The fixed rear box of a rack console needs a floor and end walls to hold its electronics. Measure forward from the rear face, up from the underside, and sideways from the centre line, positive to the right seen from the front. Side frames, 431.7 mm over all, take M3 screws 206.5 mm out, 10 and 116 mm forward. Sliding rear brackets pass 209.85 mm out, and the drawer's slides reach back past the front wall from 194.65 mm out. The box is 43 mm high with its 1.5 mm cover on, which takes M3 screws at -186, 0 and 186 mm, 8 mm forward. Eight 15-pole D-sub sockets sit at 34 mm pitch from -155 mm, 13.9 mm up, and a ninth stands upright at -185.5 mm, 20.75 mm up. A C14 inlet is at 180 mm and a rocker with a 13 x 19.2 mm cutout at 144 mm, both 20 mm up. A 30 mm high supply, 56 x 80 mm, is centred at 136 mm, 81 mm forward, and needs air without a fan; it has M3 threads underneath, 27.5 mm before and behind its centre. A cable arm pivots at -150 mm, 143 mm forward, 14 mm up, with its harness passing above. Pressed-in M3 standoffs carry the switch board at -172, -36 and 96 mm, 54 and 105 mm forward, and the harness's clamp at -138 mm, 119 mm forward. M4 earth studs stand at 175 mm, 69 mm forward, and, through a tab of each frame, at 188 mm, 109 mm forward, and -188 mm, 86 mm forward. Make 2,000 a year.

One sheet of 1.5 mm galvanised steel makes the floor and both walls, punched on the turret, folded and powder coated. The coat is masked round the three earth studs, so that the earth lug and the frames' tabs meet bare metal. At this volume the many openings cost only punching time.

The floor runs the full 431.7 mm to lie under the frames. The rear wall stops 208.85 mm out, 1 mm short of the sliding brackets. The front wall stands 129 mm forward, which leaves 6.5 mm before the supply.

For the cable arm I fold a finger 18 mm wide out of the front wall, with its top 14 mm up. The 22 mm notch that it leaves is the harness's way through, so no bracket is needed.

Air passes the supply through 4.5 mm holes at 7 mm pitch, 44 in the front wall and 16 in the rear. The rear wall's top edge turns in by 14 mm and carries three M3 collars for the cover. Screws from below are countersunk, so nothing hangs under the unit.

The part in CadQuery (millimetres):

```python
"""Rear tray. y runs back from the rack's front ears, so the rear face is at y = 621; the underside is at z = 0."""

import cadquery as cq

T_ARM = 3
T_FRAME = 2
T = 1.5
CLEAR_3 = 3.4
CLINCH_D = 4.2
SINK_3 = 5  # small countersunk heads
COLLAR_H = 1.3
LCD_W, SPACER, PAD_T, WASHER_T, CHEEK_POST_L, LID_PLAY = 358.5, 9, 1.25, 0.8, 10, 0.25
SLIDE_T = 12.7
BUSH_L = 6
SLIDE_GIVE = 0.5
ARM_OUT = LCD_W / 2 + SPACER + PAD_T - LID_PLAY
BRACKET_X = ARM_OUT - T_ARM - 2 * WASHER_T
SLIDE_X = BRACKET_X + CHEEK_POST_L
WEB_X = SLIDE_X + SLIDE_T + BUSH_L + SLIDE_GIVE
FRAME_X = WEB_X + T_FRAME
H = 43
DEPTH = 621
FORK_X = WEB_X - 2
LEDGE_X, TRAY_Y = 206.5, 492
LEDGE_SCREWS_Y = (444, 611)
FLOOR_SCREWS = [(s * LEDGE_X, y) for s in (1, -1) for y in (505, LEDGE_SCREWS_Y[1])]
REAR_SCREWS = [(x, 613) for x in (-186, 0, 186)]
PORTS_X, PORT_Z, JACK_PITCH = [-155 + 34 * k for k in range(8)], 13.9, 25  # D-sub shell E
WALL_Y = DEPTH - T
CHAIN_AT = (-185.5, 20.75)  # x, z of the upright socket for the next station
INLET_X, ROCKER_X, MAINS_Z, INLET_PITCH = 180, 144, 20, 40  # IEC 60320 C14
VENT_X, VENT_Z, VENT_PITCH = 107, 12, 7
PSU_AT = (136, 540)
EARTH_AT = (175, 552)
FRAME_BONDS = [(188, 512), (-188, 535)]  # studs of the tray, through a tab of each frame
PSU_SCREWS = [(PSU_AT[0], PSU_AT[1] + d) for d in (-27.5, 27.5)]
ARM_X = -150
ARM_Y = (447, 478)
ARM_W = 18
ARM_Z = 14
TAIL_HOLE = 4.2
NOTCH_W = 22
CLAMP_REACH = 12
TRAY_CLAMP = (ARM_X + CLAMP_REACH, TRAY_Y + 10)
SWITCH_SCREWS = [(x, y) for x in (-172, -36, 96) for y in (516, 567)]


def block(x, y, z):
    """A box between limits."""
    return cq.Workplane("XY", origin=(x[0], y[0], z[0])).box(
        x[1] - x[0], y[1] - y[0], z[1] - z[0], centered=False
    )


def fold(span, corner, reach):
    """A strip bent along x. corner: the outer corner in section (y, z); reach: where its two legs end."""
    (y, z), (y_end, z_end) = corner, reach
    y_in = y + (T if y_end > y else -T)
    z_in = z + (T if z_end > z else -T)
    middle = sum(span) / 2
    return (
        cq.Workplane("YZ", origin=(span[0], 0, 0))
        .polyline([(y, z), (y_end, z), (y_end, z_in), (y_in, z_in), (y_in, z_end), (y, z_end)])
        .close()
        .extrude(span[1] - span[0])
        .edges(cq.selectors.NearestToPointSelector((middle, y, z)))
        .fillet(2 * T)
        .edges(cq.selectors.NearestToPointSelector((middle, y_in, z_in)))
        .fillet(T)
    )


def upright(y):
    """A workplane on a cross wall: x and z as drawn, facing the front."""
    return cq.Workplane("XZ", origin=(0, y, 0))


def level(z):
    return cq.Workplane("XY", origin=(0, 0, z))


def vents(columns):
    return [(VENT_X + VENT_PITCH * i, VENT_Z + VENT_PITCH * j) for i in range(columns) for j in range(4)]


# floor and walls
wall_x = FORK_X - T_FRAME - 1
tray = (
    block((-FRAME_X, FRAME_X), (TRAY_Y + 4, DEPTH - 4), (0, T))
    .union(fold((-192, 192), (TRAY_Y, 0), (TRAY_Y + 4, H - T)))
    .union(fold((-wall_x, wall_x), (DEPTH, 0), (DEPTH - 4, H - 5.5)))
    .union(fold((-192, 192), (DEPTH, H - T), (DEPTH - 14, H - 5.5)))
)

# a finger of the cross wall, folded out to carry the cable arm; the harness passes above it
tray = (
    tray.cut(block((ARM_X - NOTCH_W / 2, ARM_X + NOTCH_W / 2), (TRAY_Y - 2, TRAY_Y + 20), (T + 4, H)))
    .union(fold((ARM_X - ARM_W / 2, ARM_X + ARM_W / 2), (TRAY_Y + T, ARM_Z), (ARM_Y[1] - 8, T + 4)))
    .cut(level(ARM_Z).center(ARM_X, ARM_Y[1]).circle(TAIL_HOLE / 2).extrude(-T))
)

# IEC 60807-3, shell E mounted from the rear: the plug's shell enters the wall
ports = [(x, PORT_Z) for x in PORTS_X]
tray = (
    tray.cut(upright(DEPTH).pushPoints(ports).rect(20.5, 11.4).extrude(T).edges("|Y").fillet(2))
    .cut(upright(DEPTH).pushPoints(ports).slot2D(JACK_PITCH + 3.2, 3.2).extrude(T))
    .cut(upright(DEPTH).center(*CHAIN_AT).rect(11.4, 20.5).extrude(T).edges("|Y").fillet(2))
    .cut(upright(DEPTH).center(*CHAIN_AT).slot2D(JACK_PITCH + 3.2, 3.2, 90).extrude(T))
)

# mains inlet and rocker switch
tray = tray.cut(
    upright(DEPTH).center(INLET_X, MAINS_Z).rect(27.5, 20).extrude(T).edges("|Y").fillet(2)
).cut(upright(DEPTH).center(ROCKER_X, MAINS_Z).rect(13, 19.2).extrude(T))

# collars drawn out of the sheet and tapped M3
inlet_screws = [(INLET_X + s * INLET_PITCH / 2, MAINS_Z) for s in (1, -1)]
tray = (
    tray.union(upright(WALL_Y).pushPoints(inlet_screws).circle((3 + T) / 2).extrude(COLLAR_H))
    .cut(upright(DEPTH).pushPoints(inlet_screws).circle(1.5).extrude(T + COLLAR_H))
    .union(level(H - 2 * T).pushPoints(REAR_SCREWS).circle((3 + T) / 2).extrude(-COLLAR_H))
    .cut(level(H - T).pushPoints(REAR_SCREWS).circle(1.5).extrude(-T - COLLAR_H))
)

# vents
tray = tray.cut(upright(TRAY_Y).pushPoints(vents(11)).circle(4.5 / 2).extrude(-T)).cut(
    upright(WALL_Y).pushPoints(vents(4)).circle(4.5 / 2).extrude(-T)
)

# floor: screws countersunk from below, clinched studs, earth
tray = (
    tray.copyWorkplane(cq.Workplane("YX"))
    .pushPoints([(y, x) for x, y in FLOOR_SCREWS + PSU_SCREWS])
    .cskHole(CLEAR_3, SINK_3, 90, depth=2.1)
    .cut(level(0).pushPoints(SWITCH_SCREWS + [TRAY_CLAMP]).circle(CLINCH_D / 2).extrude(T))
    .cut(level(0).pushPoints([EARTH_AT] + FRAME_BONDS).circle(4 / 2).extrude(T))
)

result = tray
```
